One end of the saw's electrical cabinet has to close it and carry the air conditioner.

Datum is the lower rear corner, x forward and z up. The cabinet is 438 mm deep and 1,090 high, and back, floor and roof are welded to this end. So is the door jamb, a flat strip 50 mm wide that stands inwards along its front edge. The air conditioner hangs outside. It is 320 mm wide, 530 high, 160 deep and weighs 21 kg. About its own centre it has two air openings, 200 x 130 mm, 130 above and below, and M6 threads at ±130 and ±230. Two door hinges are welded to the outside, forward of x 427, at z 95 to 195 and 895 to 995. The hottest air gathers under the roof. Slurry mist must stay out. We need 60 a year.

The cooler should draw from the top of the cabinet, so I centre it at z 745. Its case then ends 80 mm below the roof. Forward it can go only as far as the hinges. With its centre at x 265 its edge stops at 425, 2 mm short of them.

The end is a flat 3 mm steel sheet, 438 x 1,090 mm. On its foam strip, the cooler's weight acts 82 mm outside it, about 17 N m. Screws 460 mm apart turn that into a pull of 37 N, which the sheet carries without a frame.

Two windows match the cooler's openings, with 10 mm corner radii, and four 6.6 mm holes take its screws from inside. I keep two windows instead of one large cut-out, because the bar between them holds the sheet flat behind the cooler. A laser cuts it all, and nothing is bent.

With the cooler's case bare on the sheet, mist could creep between them to the windows and the screw holes. So before the cooler is screwed on, a self-adhesive strip of closed-cell EPDM foam, 12 mm wide and 3 mm thick, goes all round the back of its case, with its ends butted. It begins 6 mm outside the screws' centres and so ends 148 mm to either side of the cooler's centre. Farther out it would run onto the case's upright edges, which are rounded from 150 mm on. The screws squeeze the strip to about 1.5 mm, and M6 x 12 screws still reach 7 mm into the cooler's threads.

CAD program (CadQuery, mm):

```python
"""Cooler end."""

import cadquery as cq

GA11 = 3.04
CLEAR = {3: 3.4, 4: 4.5, 5: 5.5, 6: 6.6, 8: 9, 10: 11, 12: 13.5, 16: 17.5, 20: 22}
CABINET_HIGH = 1090
CABINET_DEEP = 438
AIR_UNIT_AT, AIR_UNIT_HOLES = (220, 520), [(-45, 0), (45, 0)]
COOLER_AT, COOLER_HOLES = (265, 745), [(-130, -230), (-130, 230), (130, -230), (130, 230)]

cooled = True

part = (
    cq.Workplane("XZ")
    .box(CABINET_DEEP, CABINET_HIGH, GA11, centered=False)
    .edges("|Y and >X")
    .fillet(6)
)

if cooled:
    cooler = cq.Workplane("XZ", origin=(COOLER_AT[0], 0, COOLER_AT[1]))
    windows = (
        cooler.pushPoints([(0, -130), (0, 130)])
        .rect(200, 130)
        .extrude(GA11)
        .edges("|Y")
        .fillet(10)
    )
    # the cooler's foam strip seals on the sheet from 6 to 18 outside these
    holes = cooler.pushPoints(COOLER_HOLES).circle(CLEAR[6] / 2).extrude(GA11)
    part = part.cut(windows).cut(holes)
else:
    air_unit = cq.Workplane("XZ", origin=(AIR_UNIT_AT[0], 0, AIR_UNIT_AT[1]))
    part = part.cut(air_unit.pushPoints(AIR_UNIT_HOLES).circle(CLEAR[6] / 2).extrude(GA11))

result = part
```
